This hub joins two folding blades to a drone's motor. It turns at up to 4,400 rpm, passes 0.85 N m, and each blade pulls outward with 440 N.

Datum: the motor's axis and its flat seat, 20 mm across. The seat has a pilot pin 3.96 mm in diameter and 3 mm high, and two M3 threads 12 mm apart. The blades pivot 22 mm either side of the axis, on the line of those threads. Each pivot is a shoulder screw with a shoulder 4 mm in diameter and 10 mm long, and an M3 thread 4 mm long. From the hub upward it passes a blade root 4.3 mm thick and 13 mm wide, 0.3 mm of free play, a 1 mm washer and a 2 mm cover plate, where its head lands. The cover plate is held by the motor screws.

Blades must fold at least 90 degrees both ways and stop without hitting each other's pivots. 600 a year, used outdoors.

The blade's pull should not bend the pivot screw, so its shoulder needs a seat below the blade as well as in the cover plate. The stack takes 5.6 + 2 = 7.6 mm of the 10 mm shoulder, which leaves 2.4 mm for a seat in the hub. By leverage this seat takes about 250 N, or 250 / (4 x 2.4) = 26 MPa.

The base is 6.5 mm thick, so 4.1 mm remains under the seat for the M3 thread. It is 14 mm wide with round ends. A centre block, 24 mm long, rises 5.6 mm above it to carry the cover plate. Its corners also stop each blade's neck at about 113 degrees. A shallow hollow is cut in each long side of the block.

I mill it from 7075 aluminium. Pilot bore, screw holes and pivot seats are cut in one set-up from the top, because their positions decide balance.

The model, in CadQuery:

```python
"""Propeller hub."""

import cadquery as cq

M3 = 3
M3_CLEAR = 3.4
LEAD_IN = 0.3
SHOULDER_D = 4
PILOT_D, HUB_SCREW_X = 4, 6
PIVOT_X, HUB_W, HUB_T, HUB_BLOCK_L, HUB_PLATE_T = 22, 14, 6.5, 24, 2
HUB_SCOOP, HUB_SCOOP_D, HUB_SCOOP_RUN, HUB_SCOOP_Z = (2, 4), 16, 8, 6  # depth and height of the recess in each side
ROOT_T = 4.3
WASHER_T = 1
ROOT_FLOAT = 0.3
HUB_GAP = ROOT_T + ROOT_FLOAT + WASHER_T
BLADE_PIN_L, PIN_BORE = 10, SHOULDER_D + 0.03  # the shoulder sits in hub and plate, which share a blade's 440 N of pull
PIN_SEAT = BLADE_PIN_L - HUB_GAP - HUB_PLATE_T

HUB_SCREWS = [(x, 0) for x in (-HUB_SCREW_X, HUB_SCREW_X)]
BLADE_PIVOTS = [(x, 0) for x in (PIVOT_X, -PIVOT_X)]


def level(z):
    """A horizontal workplane at height z."""
    return cq.Workplane("XY", origin=(0, 0, z))


hub = (
    cq.Workplane("XY")
    .slot2D(2 * PIVOT_X + HUB_W, HUB_W)
    .extrude(HUB_T)
    .union(cq.Workplane("XY").box(HUB_BLOCK_L, HUB_W, HUB_T + HUB_GAP, centered=(True, True, False)))
    .copyWorkplane(level(HUB_T + HUB_GAP))
    .pushPoints(HUB_SCREWS)
    .hole(M3_CLEAR)
    .copyWorkplane(level(HUB_T))
    .pushPoints(BLADE_PIVOTS)
    .cboreHole(M3, PIN_BORE, PIN_SEAT)
    .copyWorkplane(level(HUB_SCOOP_Z))
    .rarray(1, HUB_W + HUB_SCOOP_D - 2 * HUB_SCOOP[0], 1, 2)
    .slot2D(HUB_SCOOP_RUN + HUB_SCOOP_D, HUB_SCOOP_D)
    .cutBlind(HUB_SCOOP[1])
    .copyWorkplane(level(HUB_T + HUB_GAP))
    .pushPoints([(0, 0)])
    .hole(PILOT_D)
)

# The lead-in chamfer of the pilot bore.
hub = hub.faces("<Z").edges(cq.selectors.NearestToPointSelector((0, 0, 0))).chamfer(LEAD_IN)

result = hub
```
